- Job: the pivot on which a rover's two-wheel bogie swings, 30° one way and 25° the other.
- It passes through two 5 mm aluminium plates, 24 mm apart inside, each with a reamed 8.00 mm hole. Nothing else lines the plates up while they are assembled.
- Between the plates, from one inner face: 0.5 mm shim, bearing 8 x 16 x 5, spacer sleeve, second bearing, 0.5 mm shim. The bearings' centres are 18 mm apart.
- The plates, shims, inner rings and sleeve must be drawn tight together, and come apart again for service.
- Load: 98 N upward on the bogie, with 69 N sideways at the ground, 156 mm below the pin and 130 mm ahead of it.
- Outdoors in dry sand. Two needed a year.

The pin locates two plates and clamps a stack, so it is a headed pin with a thread in its end. It is turned from 303 stainless, which cuts well and does not rust in the bearings.

The shank is 7.98 mm, a close sliding fit in the 8 mm holes, and a 0.8 mm chamfer leads it through the stack. A 13 x 3 mm head bears on one plate. The plates measure 34 mm over their outsides and the shank only 33.7 mm, so a washer under the M4 end screw pulls on the second plate and not on the pin. A plain M4 washer won't do: at 9 mm across it catches only 0.5 mm of rim round the 8 mm hole, and once it dishes or sinks by 0.3 mm it rests on the pin and the stack is loose. The screw therefore gets a wide one, 12 x 1 mm, which bears on 2 mm all round.

The side push makes 10.8 N m, or 371 N at each plate; with half the upward load that is 420 N. Acting 130 mm ahead, it adds 309 N level, which makes 520 N in all. At 5.5 mm from plate to bearing this bends the pin by 2.9 N m. Where the thread hollows it, 47 mm³ remain: about 60 MPa, far below yield.

CAD program (build123d, mm):

```python
"""Bogie pin."""

import math
from build123d import *

DOWN = (0, 0, -1)
PITCH = {2: 0.4, 2.5: 0.45, 3: 0.5, 4: 0.7}  # ISO coarse threads
SLIP = 0.02
PIN_BEARING = (8, 16, 5)
FORK = 24
ARCH_T = 5


def outline(*corners):
    """A face through (u, v) corners; a third number rounds the corner by that radius, or chamfers it if negative."""
    spots, edges = [], []
    for before, here, after in zip(corners[-1:] + corners[:-1], corners, corners[1:] + corners[:1]):
        p, size = Vector(*here[:2]), here[2] if len(here) > 2 else 0
        a, b = (Vector(*before[:2]) - p).normalized(), (Vector(*after[:2]) - p).normalized()
        half = math.radians(a.get_angle(b)) / 2
        back = size / math.tan(half) if size > 0 else -size
        spots.append((p + a * back, p + (a + b).normalized() * (size / math.sin(half) - size) if size > 0 else None, p + b * back))
    for (start, middle, end), following in zip(spots, spots[1:] + spots[:1]):
        if (end - start).length > 1e-6:
            edges.append(Edge.make_line(start, end) if middle is None else Edge.make_three_point_arc(start, middle, end))
        if (following[0] - end).length > 1e-6:
            edges.append(Edge.make_line(end, following[0]))
    face = Face(Wire(edges))
    return face if face.normal_at().Z > 0 else -face


def half_section(*corners):
    """The half section of a round piece from (diameter, z) corners, ready to revolve about z."""
    return Plane.XZ * outline(*[(c[0] / 2, *c[1:]) for c in corners])


def drill(points, way, d, depth, blind=False, sink=0):
    """Holes from the points along the way; a blind one ends in the drill's point, and sink is a 90 degree countersink's diameter."""
    mouth = [(sink, 0), (d, (sink - d) / 2)] if sink else [(d, 0)]
    cutter = Solid.revolve(half_section((0, 0), *mouth, (d, depth), (0, depth + 0.3 * d * blind)), 360, Axis.Z)
    add([Plane(origin=p, z_dir=way) * cutter for p in points], mode=Mode.SUBTRACT)


def tap(points, way, d, depth):
    """Blind threads, drilled three pitches deeper than they are tapped."""
    drill(points, way, d - PITCH[d], depth + 3 * PITCH[d], blind=True)
    drill(points, way, d, depth)


d, length = PIN_BEARING[0] - SLIP, FORK + 2 * ARCH_T - 0.3  # ends inside the plate, so that the end screw's wide washer, 12 x 1, pulls on the plate
with BuildPart() as part:
    revolve(half_section((0, -3), (13, -3, -0.5), (13, 0), (d, 0), (d, length, -0.8), (0, length)), Axis.Z)
    tap([(0, 0, length)], DOWN, 4, 10)

result = part.part
```
